Two flat joints in a gear housing need a seal each, 5,000 a year in all. Each joint is a round face 200 mm across, around a 164 mm spigot, 5.5 mm long, that enters its neighbour; six M8 studs stand on a 180 mm circle at 0°, 60° and so on, and an 8 mm dowel on the same circle at 270°. The studs pull 16 kN each, and up to 370 N m crosses the joint by friction. Grease at up to 0.25 bar must stay in and splashes out, and the seal may take no more than 1 mm of the spigot's length.

The joint carries torque, so the seal must not creep away under the studs. Their 96 kN on about 9,700 mm² is 10 MPa, which would squeeze soft rubber out, so I take oil-proof fibre sheet. At 0.5 mm it leaves 5 mm of the spigot inside its neighbour.

The outline is plain enough for a steel-rule die. The outside is 200 mm, about flush with the face. The bore is 164.6 mm, 0.3 mm clear of the spigot all round, so the sheet can't be pinched in the register. All seven holes are 9 mm: the dowel places the iron parts, not the gasket. The narrowest web, between a hole and the bore, is 3.2 mm. The hole pattern is symmetrical about the dowel, so one piece fits both joints, either way up.

CAD program (build123d, mm):

```python
"""Ring gasket."""

import math
from build123d import *

GASKET_T = 0.5  # sheet, drawn unsqueezed; it loses 0.1 when tightened
CLEAR = {3: 3.4, 4: 4.5, 5: 5.5, 8: 9}
BOLT_CIRCLE = 180
BOLTS = 6
JOINT_D = 200
REGISTER_D = 164
STUD = 8
DOWEL_ANGLE = 270


def polar(radius, angle):
    return radius * math.cos(math.radians(angle)), radius * math.sin(math.radians(angle))


DOWEL_XY = polar(BOLT_CIRCLE / 2, DOWEL_ANGLE)

with BuildPart() as gasket:
    with BuildSketch():
        Circle(JOINT_D / 2)
        Circle(REGISTER_D / 2 + 0.3, mode=Mode.SUBTRACT)
        with PolarLocations(BOLT_CIRCLE / 2, BOLTS):
            Circle(CLEAR[STUD] / 2, mode=Mode.SUBTRACT)
        with Locations(DOWEL_XY):
            Circle(CLEAR[STUD] / 2, mode=Mode.SUBTRACT)
    extrude(amount=GASKET_T)

result = gasket.part
```
